Design the shaft that carries a mower's wheel and its last gear. Positions are along the shaft from the gearbox's mounting face.

- Bearing 6003 (bore 17) from 21 to 31, and 6005 (bore 25) from 61 to 73.
- Gear: bore 30, from 35 to 59, key 8 x 7 x 22.
- Seal: 24 mm lip, between 73.5 and 80.5.
- Wheel hub: 1:10 taper, 24 mm across at 83, key 6 x 6 x 32. Its washer seats at 135 and is 6 thick; an M12 lock nut, 14.4 high, is tightened to 80 N m.

The gear brings up to 105 N m. The ground pushes the wheel up with 650 N at 135. Bearings and gear go on by press. 1,200 a year.

Bending and torque are mild. At the 24 mm seal track, 650 N x 62 mm is 40 N m, or 30 MPa, and 105 N m adds 39 MPa of shear. The nut decides the steel. Tightened to 80 N m it pulls with about 33 kN, and the thread relief, 9.4 mm across, then stands at 480 MPa. Plain C45 would yield there, so I take 42CrMo4, hardened to 32 HRC.

It is turned, the keyways are milled, and the seats ground after hardening. A 34 mm collar locates the gear on a 30.04 mm press seat. From there the diameters fall towards the wheel: 25 for the bearing, 24 for the seal. The bearing therefore slides over the seal's track without scratching it.

The taper ends at 131, 4 mm short of the washer's seat, so the nut can draw the hub up. The thread ends at 158, past the top of the nut.

The model, in CadQuery:

```python
"""Output shaft."""

import cadquery as cq

TRACK = 750
DECK_NARROW = 234
BRACKET_T = 6
BRACKET_Y = DECK_NARROW + BRACKET_T
CASE_BOSS = 31
COVER_CEILING = 61
COVER_NOSE = 83
INNER_BEARING = (17, 35, 10)
OUTER_BEARING = (25, 47, 12)
JOURNAL = {10: 10.01, 17: 17.012, 25: 25.015}  # under each inner ring: the upper limit of ISO 286 k6
SEAL_BORE = 24
GEAR_PRESS = 0.04
SECOND_Z = 44
SECOND_W = 15
SECOND_HUB_Z = 35
COLLAR_D, STEP_D, GEAR_SEAT_D = 34, 22, 30
GEAR_KEY, HUB_KEY = (8, 7, 22, 4, 3.3), (6, 6, 32, 3.5, 2.8)  # DIN 6885: width, height, length, depth in shaft and in hub
HUB_KEY_D = 22
HUB_Z = 85
AXLE_THREAD = 12
AXLE_END = 158
TAPER = 1 / 10
RIM_Z = TRACK / 2 - BRACKET_Y
HUB_NOSE = 8
HUB_RECESS = 6
RIM_T = 2
HUB_FACE = RIM_Z - RIM_T


def key_seat(shaft_d, key, z):
    """The floor of a shaft's keyway, on +x, with its middle at z."""
    return cq.Plane(origin=(shaft_d / 2 - key[3], 0, z), xDir=(0, 0, 1), normal=(1, 0, 0))


def turned(profile):
    """The half section of a round piece from (diameter, z) corners."""
    return cq.Workplane("XZ").polyline([(d / 2, z) for d, z in profile]).close()


def taper_d(z):
    """The diameter of the hub's seat, which begins at the cover's nose."""
    return SEAL_BORE - TAPER * (z - COVER_NOSE)


def output_shaft_profile():
    """The seal's track is under the bearing's bore, so that the ring passes it freely."""
    small, large, low, gear, core = JOURNAL[INNER_BEARING[0]], JOURNAL[OUTER_BEARING[0]], CASE_BOSS - INNER_BEARING[2], GEAR_SEAT_D + GEAR_PRESS, AXLE_THREAD - 2.6
    journal, end = COVER_CEILING + OUTER_BEARING[2], HUB_FACE + HUB_NOSE - HUB_RECESS - 4
    return [(0, low), (small - 1, low), (small, low + 0.5), (small, CASE_BOSS), (STEP_D, CASE_BOSS), (STEP_D, CASE_BOSS + 1), (COLLAR_D, CASE_BOSS + 1), (COLLAR_D, SECOND_HUB_Z),
            (gear, SECOND_HUB_Z), (gear, COVER_CEILING - 1), (gear - 0.6, COVER_CEILING), (large, COVER_CEILING), (large, journal - 0.5), (SEAL_BORE, journal + 0.5), (SEAL_BORE, COVER_NOSE),
            (taper_d(end - 0.5), end - 0.5), (taper_d(end) - 1, end), (core, end), (core, end + 3.15), (AXLE_THREAD, end + 3.15), (AXLE_THREAD, AXLE_END - 1.2), (AXLE_THREAD - 2.4, AXLE_END), (0, AXLE_END)]


def output_keys():
    """Shaft diameter, key and the middle of each keyway in the output shaft."""
    return [(GEAR_SEAT_D, GEAR_KEY, (SECOND_HUB_Z + SECOND_Z + SECOND_W + 1) / 2), (HUB_KEY_D, HUB_KEY, (HUB_Z + HUB_FACE) / 2)]


shaft = turned(output_shaft_profile()).revolve(360, (0, 0, 0), (0, 1, 0))
for d, key, z in output_keys():
    shaft = shaft.cut(cq.Workplane(key_seat(d, key, z)).slot2D(key[2], key[0]).extrude(key[1]))

result = shaft
```
